- Closes the funnel opening on top of a solvent-waste cap, and is taken out when someone pours waste in.
- Datum: the flat top face of the PTFE body around the opening, depths downward.
- Opening: 30.2 across to 3 deep, with a 0.5 chamfer at its mouth; M30 x 3.5 thread from 3 to 15.5; then a plain bore of 24.5.
- An air passage breaks into that bore from 21 deep. It must stay open.
- The top face is flat out to 39 across.
- Must hold vapour in at 50 mbar.
- Opened and closed by hand, about 1 N m.
- Splashes of water, alcohols, acetonitrile and dilute acid, 0 to 80 °C.
- Quantity: 2,000 a year.

The seal is the shoulder under the head. It meets the body's top face in an unbroken ring from 31.2, the edge of the chamfer, to 36, the head's flats. PTFE on PTFE needs no gasket there and takes all the solvents. The plug is turned from rod and the hexagon is milled.

The head is 36 across flats, with its corners cut to 40.2, and 11.3 high. That is enough for the fingers: 1 N m over 36 mm is about 28 N at each side.

The thread reaches 15 deep with a tapered end, so 12 mm engages, 3.4 turns, and it stops 0.5 short of the port's floor. The shoulder therefore always lands first.

A plain pilot, 24 across, goes on to 20 deep. With 0.25 of gap all round it keeps most splashes off the thread, and it ends 1 mm above the air passage.

The model, in build123d:

```python
"""Centre plug."""

from build123d import *

M30, M30_BORE = (30, 3.5), 26.5  # funnel port
BORE_D = 24.5
FUNNEL_DEPTH = 15.5
PLUG_AF, PLUG_D, PLUG_HEAD_H, PLUG_CHAMFER = 36, 40.2, 11.3, 2.1
PLUG_SHANK_H = 20
PLUG_PILOT_D = BORE_D - 0.5
PLUG_THREAD_H = FUNNEL_DEPTH - 0.5
EDGE = 0.5


def section(*points):
    """Half a section about z, from (diameter, height) corners."""
    with BuildSketch(Plane.XZ) as sketch:
        Polygon(*[(d / 2, z) for d, z in points], align=None)
    return sketch.sketch


def turned(*points):
    with BuildPart() as body:
        revolve(section(*points), Axis.Z)
    return body.part


def ring_edges(body, *circles):
    """The circular edges at these (diameter, height) places."""
    return [e for e in body.edges().filter_by(GeomType.CIRCLE) for d, z in circles if abs(2 * e.radius - d) + abs(e.arc_center.Z - z) < 0.01]


with BuildPart() as plug:
    add(turned((0, 0), (PLUG_D, 0), (PLUG_D, PLUG_HEAD_H - PLUG_CHAMFER), (PLUG_D - 2 * PLUG_CHAMFER, PLUG_HEAD_H), (0, PLUG_HEAD_H)))
    with BuildSketch():
        RegularPolygon(PLUG_AF / 2, 6, major_radius=False, rotation=30)
    extrude(amount=PLUG_HEAD_H, mode=Mode.INTERSECT)
    add(turned((0, 0), (M30[0], 0), (M30[0], 1 - PLUG_THREAD_H), (M30_BORE - 0.5, -PLUG_THREAD_H), (PLUG_PILOT_D, -PLUG_THREAD_H),
               (PLUG_PILOT_D, -PLUG_SHANK_H), (0, -PLUG_SHANK_H)))
    chamfer(ring_edges(plug, (PLUG_PILOT_D, -PLUG_SHANK_H)), EDGE)

result = plug.part
```
